Each pedal of a stepping trainer is a steel tube that slides 70 mm to and fro over a fixed-length aluminium guide bar, and a block inside must tie the two together so that the tube can slide but not lift off. The bar is 20 mm thick with a round-ended slot 14 mm wide and 164 mm long; the tube's side walls stand 21 mm apart, or as little as 20.3 mm in a poor length, and have two 6.2 mm holes 25 mm apart along the slot for M6 bolts, the nearer of which comes within 21 mm of the slot's end. The block slides dry at up to 0.15 m/s under as much as 900 N across the slot, and 500 are needed a year.

The block must slide dry on aluminium without scoring it, so I choose acetal. At 500 a year it is milled from plate, with no mould to pay for.

It is a round-ended bar 13.85 mm wide, with 0.15 mm of play in the slot. The end radii are centred on the two bolt holes, which makes it 38.9 mm long. Its straight flanks bear on about 25 × 20 mm, so 900 N presses with 1.8 MPa. At the end of travel 14 mm still lies between block and slot end, so it never strikes.

The thickness is 20.2 mm. That enters even the narrowest tube, yet is a little more than the bar, so snug bolts do not pinch the tube onto the bar. Two bolts in 6.2 mm holes keep the block from turning in the slot. Its wear is still to be tested.

The part in FreeCAD (millimetres):

```python
"""Slide block."""

import FreeCAD as App
import Part
from FreeCAD import Vector

CLOSE_M6 = 6.2
BEAM = (40, 25, 2, 4)
TUBE_PLAY = 0.8
SLIDE_BOLTS = (-408, -383)
SLOT_W = 14
BLOCK_W = SLOT_W - 0.15
BLOCK_T = BEAM[1] - 2 * BEAM[2] - TUBE_PLAY

BLOCK_HOLES = [(u - SLIDE_BOLTS[0], 0) for u in SLIDE_BOLTS]

# Runs in the guide's slot and keeps the beam on it
r = BLOCK_W / 2
z = -BLOCK_T / 2
x0, x1 = (x for x, y in BLOCK_HOLES)
outline = Part.Wire([
    Part.LineSegment(Vector(x0, -r, z), Vector(x1, -r, z)).toShape(),
    Part.Arc(Vector(x1, -r, z), Vector(x1 + r, 0, z), Vector(x1, r, z)).toShape(),
    Part.LineSegment(Vector(x1, r, z), Vector(x0, r, z)).toShape(),
    Part.Arc(Vector(x0, r, z), Vector(x0 - r, 0, z), Vector(x0, -r, z)).toShape(),
])
block = Part.Face(outline).extrude(Vector(0, 0, BLOCK_T))
for x, y in BLOCK_HOLES:
    block = block.cut(Part.makeCylinder(CLOSE_M6 / 2, BLOCK_T + 2, Vector(x, y, z - 1)))

result = block
Part.show(result)
```
